- Tray that carries samples into a hot vacuum chamber, up to 300 °C, in trimethylaluminium, water and ozone.
- Datum: the axis of the chamber's 74 mm steel bore, which lies level. From gas plate to shut door are 110.5 mm. Over the last 7 mm the mouth has a flat sill, 33.7 mm below the axis.
- Loads, one kind at a time, to 0.5 kg: a block 50.8 × 50.8 × 76.2 mm; four wafers 50.8 mm across and 0.28 mm thick, upright, touched only in their outer 3 mm; one flat wafer; small coupons.
- It is drawn out level, hot, on a steel blade held in a gloved hand. The blade's nose is 3 mm thick, 4 mm high and 21.5 mm long; a barb rises 1.5 mm over its last 4 mm.
- 40 a year.

The block decides the height. Its diagonal is 71.8 mm in a 74 mm bore, so it must lie centred, and the tray's top is 25.4 mm below the axis.

The tray is 82 × 48 mm, with the sides of its underside cut to the bore's curve so that it lies steady. A keel 16 mm wide runs on to 108 mm, within reach at the door. It passes 0.3 mm above the sill, which catches it before it can tip.

The block rests on the rim. A flat wafer lies in a nest 0.5 mm deep, coupons in a pocket 1 mm deep. Four slots 0.5 mm wide and 9.52 mm apart hold the upright wafers. They flare at the top, and a central relief clears more of each face.

In the keel's end the blade passes over a ledge and under a bridge, and its barb catches behind. The 0.5 kg load alone presses the bridge with about 21 N (4.9 N × 67 / 16).

Milled 6061 is light and spreads heat well. Hard anodising protects it as it slides on steel.

The part in build123d (millimetres):

```python
"""Chuck. Lies in the bottom of the bore; its keel reaches to the door and takes the loading rod. A block lies on the rim, a flat wafer
in the nest and coupons in the pocket. Four 50.8 wafers stand in the flared slots, which touch only their outer 3 mm.
Origin: the middle of the 82 x 48 tray's top, 25.4 below the bore's axis; x points to the door, z up."""

from build123d import *

X, Y, Z = Vector(1, 0, 0), Vector(0, 1, 0), Vector(0, 0, 1)
CUT = Mode.SUBTRACT
SHEET = 1.5
BORE = 74
SAMPLE = 50.8
WAFER_PITCH = 9.52
WAFER_SLOT = 0.5
WAFER_SUNK = 6
CHUCK, KEEL, CHUCK_D, SLOT_SAW, SLOT_FLARE = (82, 48, 7.5), (108, 16, 8), BORE - 0.06, 52, (32, 1.6)
COUPON_POCKET, WAFER_NEST, SLOT_RELIEF, POCKET_CORNER = (72, 44, 1), (51.6, 0.5), (16, 36, 4), 4
KEEL_SLOT, KEEL_WEB, KEEL_LEDGE, KEEL_BRIDGE = (23, 3.3, 1.5), 2, 3, (12, 16)
WAFER_Y = [(k - 1.5) * WAFER_PITCH for k in range(4)]


def on(point, way, across=None):
    """A place whose z points along way."""
    across = across or (Y if abs(way.X) > 0.9 else X)
    return Plane(point, across - way * across.dot(way), way).location


def oblong(wide, high, radius=0, centre=(0, 0)):
    with BuildSketch() as sketch:
        with Locations(centre):
            RectangleRounded(wide, high, radius) if radius else Rectangle(wide, high)
    return sketch.sketch


def pad(sketch, start, end, plane=Plane.XY, mode=Mode.ADD):
    """Extrudes a sketch between two heights over a plane."""
    extrude(plane.offset(start) * sketch, end - start, dir=plane.z_dir, mode=mode)


def block(xs, ys, zs, mode=Mode.ADD):
    pad(oblong(abs(xs[1] - xs[0]), abs(ys[1] - ys[0]), centre=(sum(xs) / 2, sum(ys) / 2)), *zs, mode=mode)


def rod(points, way, d, length, mode=Mode.ADD):
    with Locations(*[on(p, way) for p in points]):
        Cylinder(d / 2, length, align=(Align.CENTER, Align.CENTER, Align.MIN), mode=mode)


def drill(points, way, d, depth=SHEET):
    rod(points, way, d, depth, CUT)


(long, wide, thick), (reach, keel, deep), (slot_long, slot_wide, slot_corner) = CHUCK, KEEL, KEEL_SLOT
with BuildPart() as chuck:
    with BuildSketch() as plan:
        RectangleRounded(long, wide, 3)
        with Locations(((reach - long) / 2, 0)):
            RectangleRounded(reach, keel, 2)
        fillet([plan.vertices().sort_by_distance((long / 2, side * keel / 2, 0))[0] for side in (-1, 1)], 7)
    extrude(amount=-deep)
    for side in (-1, 1):
        block((-long, long), (side * keel / 2, side * wide), (-deep, -thick), CUT)
    rod([(-long, 0, SAMPLE / 2)], X, CHUCK_D, 2 * long, Mode.INTERSECT)
    drill([(0, 0, 0)], -Z, *WAFER_NEST)
    for along, across, depth in (COUPON_POCKET, SLOT_RELIEF):
        pad(oblong(along, across, POCKET_CORNER), -depth, 0, mode=CUT)
    with BuildSketch(Plane.XY.offset(-COUPON_POCKET[2])), Locations(*[(0, y) for y in WAFER_Y]):
        SlotCenterToCenter(*SLOT_FLARE)
    extrude(amount=-1.3, taper=30, mode=CUT)
    drill([(0, y - WAFER_SLOT / 2, SLOT_SAW / 2 - WAFER_SUNK) for y in WAFER_Y], Y, SLOT_SAW, WAFER_SLOT)
    # The loading rod's slot passes over a ledge and under a bridge
    for near, far, *heights in ((-slot_wide, KEEL_BRIDGE[0], KEEL_WEB - deep, 0), (KEEL_LEDGE, slot_long, -deep, -KEEL_WEB),
                                (KEEL_BRIDGE[1], slot_long, -KEEL_WEB, 0)):
        pad(oblong(far - near, slot_wide, slot_corner, (reach - (long + near + far) / 2, 0)), *heights, mode=CUT)

result = chuck.part
```
